Design the former for a small mains transformer's two windings: 6,100 turns of 0.05 mm wire at 240 V, and 460 turns of 0.09 mm at 18 V. Keep at least 3 mm of surface path between them.

Datum: the centre of the former's underside, z up. The core's tongue, 15 mm (x) × 8 mm (y), passes up through it. The core's outer legs start at y ±10, and a yoke bar, 15 mm wide in x, lies directly below. A cover drops over from above; inside it is 25.2 × 18.0 mm, and the inner face of its crown can lie no higher than z 16.3.

Four 1 mm terminal pins, knurled to 1.15 mm, stand at x ±11.3, y ±4 and run down into a circuit board 4.2 mm below the datum. The wire ends are sleeved to 0.4 mm and are soldered to the pins above the board. The material must not feed a flame. 20,000 a year.

Thin walls, insulation and soldering heat at the pins point to PA6 V0, injection moulded, with two slides for the winding spaces.

I put the windings side by side along the axis. The 460 turns go in a 4.4 mm chamber below and the 6,100 in an 8.4 mm chamber above, with a partition between, 1.2 mm thick at its drafted ends. It stands 2 mm above the lower winding even at its slots: 3.2 mm of path.

The flanges are 25 × 17.8 mm and up to 0.9 mm thick, and the total height is 16.0 mm. The bore has 0.3 mm of play on the tongue and opens by 0.5° both ways from the middle, where the mould halves meet.

Slots 0.6 mm deep lead the sleeved ends down. A groove in the partition lets the upper winding's start run in beneath its turns. Four posts, 3 mm long with blind 0.92 mm holes, grip the knurled pins and leave room below for the solder.

CAD program (CadQuery, mm):

```python
"""Bobbin."""

from math import radians, tan
import cadquery as cq

CORE_H = 25
STACK = 15
TONGUE, YOKE = 8, 4
COVER_R = 3
COVER_T = 0.7
COIL_DRAFT = 0.5
FLANGE_L, FLANGE_W, FLANGE_T, TUBE_L, TUBE_W, TUBE_R, BORE_PLAY = 25, 17.8, 0.9, 17, 10, 1, 0.3
SECONDARY_H, PARTITION = 4.4, 1.4  # two chambers: the secondary lies under the partition, the primary over it
COIL_PIN_HOLE = 0.92
POST_D = 2.3
POST_H = 3
PIN_STOP = 0.2
COIL_PIN_X = 11.3
COIL_PIN_Y = 4
COIL_PINS = [(end * COIL_PIN_X, side * COIL_PIN_Y) for end in (1, -1) for side in (1, -1)]  # start and end of primary, then secondary
LEAD_OUT_Y = 2.2
SLOT_W = 1
SLOT_DEPTH = 0.6
BOBBIN_H = CORE_H - 2 * YOKE - COVER_T - BORE_PLAY  # the play lets the core close without a gap
LOWER_CHAMBER = (FLANGE_T, FLANGE_T + SECONDARY_H)
UPPER_CHAMBER = (FLANGE_T + SECONDARY_H + PARTITION, BOBBIN_H - FLANGE_T)


def coil_room(low, high):
    rise = FLANGE_L * tan(radians(COIL_DRAFT))
    return (
        cq.Workplane("XZ")
        .polyline([
            (0, low), (FLANGE_L, low - rise), (FLANGE_L, high + rise),
            (0, high), (-FLANGE_L, high + rise), (-FLANGE_L, low - rise),
        ])
        .close()
        .extrude(FLANGE_W, both=True)
    )


drop = TUBE_L / 2 * tan(radians(COIL_DRAFT))
tube = (
    cq.Sketch()
    .polygon([
        (0, -TUBE_W / 2), (TUBE_L / 2, drop - TUBE_W / 2), (TUBE_L / 2, TUBE_W / 2 - drop),
        (0, TUBE_W / 2), (-TUBE_L / 2, TUBE_W / 2 - drop), (-TUBE_L / 2, drop - TUBE_W / 2),
        (0, -TUBE_W / 2),
    ])
    .vertices(">X or <X")
    .fillet(TUBE_R)
)

# EI bobbin bore
bore_l, bore_w = STACK + BORE_PLAY, TONGUE + BORE_PLAY
flare = BOBBIN_H * tan(radians(COIL_DRAFT))
bore = (
    cq.Workplane()
    .rect(bore_l + flare, bore_w + flare)
    .workplane(offset=BOBBIN_H / 2)
    .rect(bore_l, bore_w)
    .workplane(offset=BOBBIN_H / 2)
    .rect(bore_l + flare, bore_w + flare)
    .loft(ruled=True)
)

posts = cq.Workplane().pushPoints(COIL_PINS).circle(POST_D / 2).extrude(-POST_H)
pin_holes = (  # blind: the pin ends short of the flange
    cq.Workplane(origin=(0, 0, -PIN_STOP))
    .pushPoints(COIL_PINS)
    .circle(COIL_PIN_HOLE / 2)
    .extrude(-POST_H)
)
slots = (
    cq.Workplane()
    .rarray(FLANGE_L, 2 * LEAD_OUT_Y, 2, 2)
    .rect(2 * SLOT_DEPTH, SLOT_W)
    .extrude(BOBBIN_H / 2)
)
# the primary's start runs in under its turns
lead_in = cq.Workplane(origin=(FLANGE_L / 2, LEAD_OUT_Y, UPPER_CHAMBER[0])).box(
    FLANGE_L - TUBE_L - 0.2, SLOT_W, 2 * SLOT_DEPTH
)

result = (
    cq.Workplane()
    .box(FLANGE_L, FLANGE_W, BOBBIN_H, centered=(True, True, False))
    .edges("|Z")
    .fillet(COVER_R - COVER_T)
    .cut(coil_room(*LOWER_CHAMBER))
    .cut(coil_room(*UPPER_CHAMBER))
    .union(cq.Workplane().placeSketch(tube).extrude(BOBBIN_H))
    .cut(bore)
    .union(posts)
    .cut(pin_holes)
    .cut(slots)
    .cut(lead_in)
)
```
